A swinging mower blade turns on this part, which must stay tight while the blade stays loose.

Datum: the lower face of a fixed washer at z = 0, up positive.
- Washer: 9 mm outside, 4.3 mm hole, 0.8 mm thick.
- Above it: an M4 thread in brass from z = 0.8 to 8, open at the top.
- Blade: 0.7 mm thick with a 6.3 mm hole. It lies under the washer and needs at least 0.3 mm of free height.
- Blade's pull: 16 N sideways when running, 200 N when it strikes a root.
- Nothing may reach more than 5 mm below the datum, where grass and stones pass.
- The user undoes it from below with a common hand tool, often with dirt in it.
- Wet grass all season.
- 90,000 a year, three in each mower.

The tightness and the looseness are kept apart by a shoulder. It is 6 mm across and 1.3 mm long, and its end clamps the washer against the brass. The 0.7 mm blade then has 0.6 mm of free height, however hard the screw is tightened. Clamping alone won't hold so short a screw against the blade's knocks, so its thread must have a locking patch, which isn't drawn. The patch weakens with reuse, so new blades get new screws.

The head is 10.5 mm across, about 2 mm more than the blade's hole on each side, and 2.6 mm thick. It ends 3.9 mm below the washer and has a chamfered edge. A 3 mm hex socket, 2 mm deep, leaves nothing outside for stones to wear round.

The M4 thread runs up to z = 7 and stays inside the brass. Under it is a 3.54 mm neck, so that the shoulder seats fully. A root strike adds at most 200 × 0.95 / 4.4 = 43 MPa of bending there.

Stainless 304 doesn't rust in wet grass. At this number the screw is cold-headed and its thread rolled.

The model, in CadQuery:

```python
"""Blade screw."""

import math

import cadquery as cq

BLADE_SCREW = [(0, -3.9), (4.7, -3.9), (5.25, -3.3), (5.25, -1.3), (3, -1.3), (3, 0), (1.77, 0), (1.77, 0.7), (2, 0.7), (2, 6.4), (1.5, 7), (0, 7)]  # M4 with a shoulder
BLADE_KEY = (3, 2)

key = (
    cq.Workplane("XY", origin=(0, 0, BLADE_SCREW[0][1]))
    .polygon(6, BLADE_KEY[0] / math.cos(math.pi / 6))
    .extrude(BLADE_KEY[1])
)

screw = (
    cq.Workplane("XZ")
    .polyline(BLADE_SCREW)
    .close()
    .revolve(360, (0, 0, 0), (0, 1, 0))
    .cut(key)
)

result = screw
```
